Left shell of a hand-thrown flapping toy bird of about 14 g. It takes landings on grass. Datum: wing pivot on the middle plane; x left, y aft, z up, in mm.

- Meets the right half at x = 0; its dowels are 3.2 across, 2.5 long, at (y, z) = (-27.2, -17) and (76, -8.8).
- Wing links pass through the back from y -4 to 5, out to x 10.
- Gear frame passes through the back from y 3 to 9.2, out to x 3.1 at z -4 and x 4.3 at z -7. Its rib, 0.85 thick, lies in the seam from there to y 10.8.
- Motor seat, 7.65 across: z -28.6, y 9.2 to 12.2. The motor sheds 0.65 W.
- Cell 12 x 22 x 6, centred at y 24.5, z -10.2.
- Tail rod, 1.3 across: z -2.6, held from y 70 to 86.
- Tail blade, 0.7 thick: y 80 to 88, z -5.2 to -9.6.
- Rudder leads, two of 0.2: out along the seam from (y, z) = (70, -12.5) to (83, -16.5).
- Eye lamp, 3 across: y -14.5, z -15.
- Switch and plug below, near y 50, over 17 mm. Their board, 0.4 thick, lies in the right half against the seam; this half covers its tab, y 46 to 59, z -13 to -5.
- Beak seat: y -30, z -23.3, tilted 19 degrees down. The beak's oval peg is 4.8 high, 3.2 wide and 2.5 long, 0.5 below the seat's middle.
- 100,000 a year.

Low mass and soft landings point to moulded bead foam, at the 3 mm wall that our foam needs. The shell is hollowed to follow its skin and swells to 17.2 mm from the seam.

The seats and openings are shaped to draw sideways from the seam; the links' opening, the vent and the dowel holes have 2 degrees of draft. Dowel holes are 3.3 mm wide and 2.8 mm deep, so the seam closes before the dowels bottom.

The keel over the board's tab runs from the seam to the side wall, with 2 degrees of draft. A keel only 3 mm thick would hang up to 5.7 mm below the back with hollow behind it, which would lock the core in.

A saddle carries the motor's seat and leaves the can free. Under the can a vent runs from y 13 to 27, and warm air leaves by the links' opening in the back. The cell gets a flat seat under the back.

Half of the tail blade's thickness is cut into the seam, so the glued halves hold the tail upright. A raised cradle on the back takes the rod over 16 mm. The belly is cut flat round the switch and plug.

The model, in CadQuery:

```python
"""Left body half."""

import math
import cadquery as cq


def sin(a):
    return math.sin(math.radians(a))


def cos(a):
    return math.cos(math.radians(a))


def tan(a):
    return math.tan(math.radians(a))


def polar(r, a, about=(0, 0)):
    return (about[0] + r * cos(a), about[1] + r * sin(a))


DRAFT = 0.6  # small mouldings
FOAM_DRAFT, SHUT_OFF = 2, 4  # the second where the mould's halves meet in an opening
GLUE = 0.1  # play of glued seats
MOUTH = 0.3
MODULE = 0.3
PINION_TEETH, WHEEL_TEETH, STEP_TEETH, CRANK_TEETH = 8, 46, 9, 36
SHIFT = 0.4
MESH_CLOSER = 0.02  # under load the gears float apart on their pins
CRANK_DROP = 15
STEP_ANGLE = 235  # from the left crank to the reduction gear
MOTOR_D = 6
PLATE_Y = 8.2
PLATE_T = 1
RIB_T = 0.85
RIB_H = 1.6
SEAT_WALL = 0.8
SEAT_L = 4
SPINE_D = 1.3
SPINE_Z = -2.6
KEY_T, KEY_L, KEY_Z = 0.7, 8, (-5.2, -9.6)  # the mount's blade between the body halves
BODY_ROWS = [
    (-33.5, -19, -26, 3, -22),
    (-31.5, -14.6, -27.5, 5.5, -19),
    (-28, -10, -29.2, 8.5, -16.5),
    (-23, -6, -30.2, 11.2, -15.5),
    (-16, -3.7, -30.8, 13.6, -15.2),
    (-8, -3.5, -31.6, 15.1, -15.2),
    (-1, -3.8, -33.8, 15.9, -15.8),
    (7, -4, -36.2, 16.6, -16.5),
    (16, -4, -37.4, 17, -16.8),
    (26, -4, -37.5, 17.2, -16.5),
    (36, -4, -36.3, 16.8, -15),
    (46, -4, -33.6, 16, -13.8),
    (56, -4, -29.5, 14.3, -12.3),
    (66, -4, -24, 11.6, -10.5),
    (77, -4, -17.5, 8.2, -8.6),
    (89, -4, -11, 4.7, -7),
]
BACK_FULLNESS, BELLY_FULLNESS = 2.6, 2.1  # 2 is an ellipse
BODY_WALL = 3
BODY_END = 88
ROOM_Y, ROOM_FULLNESS = (-23.5, 72.5), 2.75  # the room's back is fuller than the skin's, which evens the wall at the shoulders
FACE_AT, FACE_TILT = (-30, -23.3), 19  # the beak's seat
EYE_AT, EYE_SIZE, EYE_RISE = (11, -14.5, -15), (10, 4.8), 0.6
CHEEK_R, CHEEK_TURN = 130, 19  # the hollow round the eye
HATCH_Y, HATCH_HALF, HATCH_NECK, HATCH_Z = (-5.2, 5.6), 10.5, 4.3, -12  # the opening for the links, and its neck for the frame; cooling air leaves here
DOWELS, DOWEL_D, DOWEL_L = [(-27.2, -17), (76, -8.8)], 3.2, 2.5
VENT_Y, VENT_HALF = (13, 27), 3  # lets air in under the motor
CRADLE_Y, CRADLE_HALF = (70, 86), 3  # the spine is glued into it, close to the tail
LEAD_WAY, LEAD_D = (cq.Vector(70, -12.5), cq.Vector(83, -16.5)), 1.4  # for the rudder's leads
BEAK_PEG, BEAK_PEG_UP, BEAK_PEG_L = (4.8, 3.2), -0.5, 2.5  # oval and off the middle, so that the beak fits one way
LAMP_D = 3
LAMP_SEAT_X = 7.2
CELL_SIZE, CELL_AT, CELL_SEAT = (12, 22, 6), (24.5, -10.2), 12
BOARD_L, BOARD_H, BOARD_T = 30, 15, 0.4
TONGUE_L, TONGUE_H = 17, 2.5  # carries switch and charge socket out to the flat on the belly
TAB_FROM = 3  # the board's bare tab, which takes the plug's push
BOARD_AT, BOARD_TILT = (50.4, -28.1), 22
PORT_HALF, PORT_PLAY = 4.3, 0.3
CRANK_AT = (MODULE * CRANK_TEETH / 2, -CRANK_DROP)
STEP_AT = polar(MODULE * ((CRANK_TEETH + STEP_TEETH) / 2 + SHIFT) - MESH_CLOSER, STEP_ANGLE, CRANK_AT)
MOTOR_AT = (0, STEP_AT[1] - math.sqrt((MODULE * (WHEEL_TEETH + PINION_TEETH) / 2) ** 2 - STEP_AT[0] ** 2))
MOTOR_Y = PLATE_Y + PLATE_T
SEAT_R = (MOTOR_D + GLUE / 2) / 2 + SEAT_WALL
FACE = cq.Plane((0, *FACE_AT), xDir=(1, 0, 0), normal=(0, -cos(FACE_TILT), -sin(FACE_TILT)))
BOARD = cq.Plane((-BOARD_T - GLUE / 2, *BOARD_AT), xDir=(0, cos(BOARD_TILT), sin(BOARD_TILT)), normal=(1, 0, 0))


def across(y):
    """A workplane across the bird at y; it looks forward."""
    return cq.Workplane("XZ", origin=(0, y, 0))


def beyond(plane):
    """All that lies on the side to which the plane looks."""
    return cq.Workplane(plane).rect(400, 400).extrude(200)


def block(plane, low, high, depth, draft):
    """A block on the plane between two corners; it narrows with the draft, or widens if that is negative."""
    length, height = high[0] - low[0], high[1] - low[1]
    less = 2 * depth * tan(draft)
    return (
        cq.Workplane(plane)
        .center((low[0] + high[0]) / 2, (low[1] + high[1]) / 2)
        .rect(length, height)
        .workplane(offset=depth)
        .rect(length - less, height - less)
        .loft()
    )


def half_oval(top, bottom, half, widest, fullness, lap, lean):
    """Points from the top to the bottom of a half section; it starts lap beyond the seam and leans in from there."""
    points = []
    for a in range(0, 181, 15):
        n, high = (fullness[0], top - widest) if a < 90 else (fullness[1], widest - bottom)
        r = (abs(cos(a)) ** n + abs(sin(a)) ** n) ** (-1 / n)
        x = (half + lap) * r * sin(a) - lap
        points.append((x, widest + (high - x * tan(lean)) * r * cos(a)))
    return points


def half_loft(rows, back_fullness):
    """The left half of a smooth body through rows, flat at the seam."""
    tangents = [(cos(FOAM_DRAFT), -sin(FOAM_DRAFT)), (-cos(FOAM_DRAFT), -sin(FOAM_DRAFT))]
    sections = []
    for y, *row in rows:
        points = half_oval(*row, (back_fullness, BELLY_FULLNESS), 0.5, FOAM_DRAFT)
        sections.append(across(y).spline(points, tangents=tangents).close().val())
    return cq.Workplane(obj=cq.Solid.makeLoft(sections)).intersect(beyond("YZ"))


def belly_flat(inward=0):
    """The flat round switch and socket; it looks into the body."""
    return cq.Plane(BOARD.toWorldCoords((0, inward - TONGUE_H)), normal=BOARD.yDir - BOARD.zDir * tan(SHUT_OFF))


def cheek_ball(more=0):
    out = cq.Vector(cos(CHEEK_TURN), -sin(CHEEK_TURN), 0)
    center = cq.Vector(EYE_AT) + out * CHEEK_R
    return cq.Workplane("XY", origin=center.toTuple()).sphere(CHEEK_R + more)


def body_skin():
    """The left half's outside, solid."""
    eye = cq.Plane(EYE_AT, xDir=(sin(CHEEK_TURN), cos(CHEEK_TURN), 0), normal=(cos(CHEEK_TURN), -sin(CHEEK_TURN), 0))
    less = 3 * EYE_RISE
    eyeball = (
        cq.Workplane(eye)
        .workplane(offset=-EYE_RISE)
        .ellipse((EYE_SIZE[0] + 1) / 2, (EYE_SIZE[1] + 1) / 2)
        .workplane(offset=2 * EYE_RISE)
        .ellipse((EYE_SIZE[0] + 1) / 2 - less * 0.8, (EYE_SIZE[1] + 1) / 2 - less * 0.5)
        .loft()
    )
    cradle = block("YZ", (CRADLE_Y[0], SPINE_Z - BODY_WALL), (CRADLE_Y[1], SPINE_Z), CRADLE_HALF, FOAM_DRAFT)
    return (
        half_loft(BODY_ROWS, BACK_FULLNESS)
        .cut(cheek_ball())
        .cut(beyond(FACE))
        .cut(beyond(cq.Plane((0, BODY_END, 0), normal=(tan(DRAFT), 1, 0))))
        .intersect(beyond(belly_flat()))
        .union(eyeball)
        .union(cradle)
    )


def room_rows():
    """The body's rows, less the wall."""
    rows = []
    for before, row, after in zip(BODY_ROWS[1:], BODY_ROWS[2:], BODY_ROWS[3:]):
        top, bottom, half = (BODY_WALL * math.hypot(1, (after[i] - before[i]) / (after[0] - before[0])) for i in (1, 2, 3))
        rows.append((row[0], row[1] - top, row[2] + bottom, row[3] - half, row[4]))
    return rows


def body_hollow(skin):
    """All that the core takes out of the half: the room less its posts, and the openings."""
    wide = max(row[3] for row in BODY_ROWS)
    seam = cq.Plane((0, *BOARD_AT), xDir=BOARD.xDir, normal=BOARD.zDir)

    openings = block("YZ", (HATCH_Y[0], HATCH_Z), (HATCH_Y[1], 0), HATCH_HALF, FOAM_DRAFT)
    openings = openings.union(
        block("YZ", (0, HATCH_Z), (MOTOR_Y + HATCH_NECK * tan(FOAM_DRAFT), 0), HATCH_NECK, FOAM_DRAFT)
    )
    # the frame's rib and the tail mount's blade lie in the seam, which sets the tail square to the wings
    for y, length, z, thick in (
        (PLATE_Y, PLATE_T + RIB_H + GLUE, (0, HATCH_Z), RIB_T),
        (BODY_END - KEY_L - 2 * MOUTH, 2 * KEY_L, (KEY_Z[0] + GLUE / 2, KEY_Z[1] - GLUE / 2), KEY_T),
    ):
        openings = openings.union(
            cq.Workplane("YZ").moveTo(y, z[1]).rect(length, z[0] - z[1], centered=False).extrude((thick + GLUE) / 2)
        )
    spine = across(CRADLE_Y[0]).moveTo(0, SPINE_Z).circle((SPINE_D + GLUE) / 2).extrude(CRADLE_Y[0] - CRADLE_Y[1])
    # for the switch and the 1.25 mm PicoBlade charge plug
    port_l = TONGUE_L / 2 + PORT_PLAY
    port = block(seam, (-port_l, -2 * TONGUE_H), (port_l, 2 * TONGUE_H), PORT_HALF, FOAM_DRAFT)
    vent = block("YZ", (VENT_Y[0], MOTOR_AT[1] - wide), (VENT_Y[1], MOTOR_AT[1]), VENT_HALF, FOAM_DRAFT)
    lamp = (
        cq.Workplane("YZ")
        .moveTo(*EYE_AT[1:])
        .circle((LAMP_D + GLUE) / 2 + wide * tan(DRAFT))
        .extrude(wide, taper=DRAFT)
    )
    middle, way = (LEAD_WAY[0] + LEAD_WAY[1]) * 0.5, LEAD_WAY[1] - LEAD_WAY[0]
    leads = (
        cq.Workplane("YZ")
        .moveTo(middle.x, middle.y)
        .slot2D(way.Length + LEAD_D, LEAD_D, math.degrees(math.atan2(way.y, way.x)))
        .extrude(LEAD_D / 2)
    )
    beak_peg = (
        cq.Workplane(FACE)
        .moveTo(0, BEAK_PEG_UP)
        .slot2D(BEAK_PEG[0] + GLUE, BEAK_PEG[1] + GLUE, 90)
        .extrude(-BEAK_PEG_L - MOUTH)
    )
    dowels = (
        cq.Workplane("YZ")
        .pushPoints(DOWELS)
        .circle((DOWEL_D + GLUE) / 2)
        .extrude(DOWEL_L + 0.3, taper=FOAM_DRAFT)
    )
    for opening in (spine, port, vent, lamp, leads, beak_peg, dowels):
        openings = openings.union(opening)
    openings = openings.intersect(skin)

    # under the frame's motor seat; the can stands free behind it
    saddle_y, saddle_top = PLATE_Y + SEAT_L - BODY_WALL / 2, MOTOR_AT[1] - SEAT_R / 2
    saddle = block(
        "YZ",
        (saddle_y - BODY_WALL / 2, saddle_top - wide / 2),
        (saddle_y + BODY_WALL / 2, saddle_top),
        wide,
        -DRAFT,
    ).cut(across(saddle_y).moveTo(*MOTOR_AT).circle(SEAT_R + GLUE).extrude(BODY_WALL, both=True))

    lamp_seat = (
        cq.Workplane("YZ", origin=(LAMP_SEAT_X, 0, 0))
        .moveTo(*EYE_AT[1:])
        .circle(LAMP_D / 2 + BODY_WALL)
        .extrude(wide, taper=-FOAM_DRAFT)
    )
    # flat seat for the cell
    cell_z = CELL_AT[1] + (CELL_SIZE[2] + GLUE) / 2
    cell_seat = block(
        "YZ",
        (CELL_AT[0] - CELL_SEAT / 2, cell_z),
        (CELL_AT[0] + CELL_SEAT / 2, cell_z + BODY_WALL),
        wide,
        -DRAFT,
    )
    # a keel under the back grips the board's tab; it runs to the side wall, so that the core draws
    keel_y = BOARD_H + 2 * GLUE
    keel = block(seam, (TAB_FROM, keel_y), (BOARD_L / 2, keel_y + BOARD_H), wide, -FOAM_DRAFT)

    return (
        half_loft(room_rows(), ROOM_FULLNESS)
        .cut(cheek_ball(BODY_WALL))
        .intersect(beyond(cq.Plane((0, ROOM_Y[0], 0), normal=(-tan(FOAM_DRAFT), 1, 0))))
        .cut(beyond(cq.Plane((0, ROOM_Y[1], 0), normal=(tan(FOAM_DRAFT), 1, 0))))
        .intersect(beyond(belly_flat(BODY_WALL)))
        .cut(saddle)
        .cut(lamp_seat)
        .cut(cell_seat)
        .cut(keel)
        .union(openings)
    )


skin = body_skin()
result = skin.cut(body_hollow(skin))
```
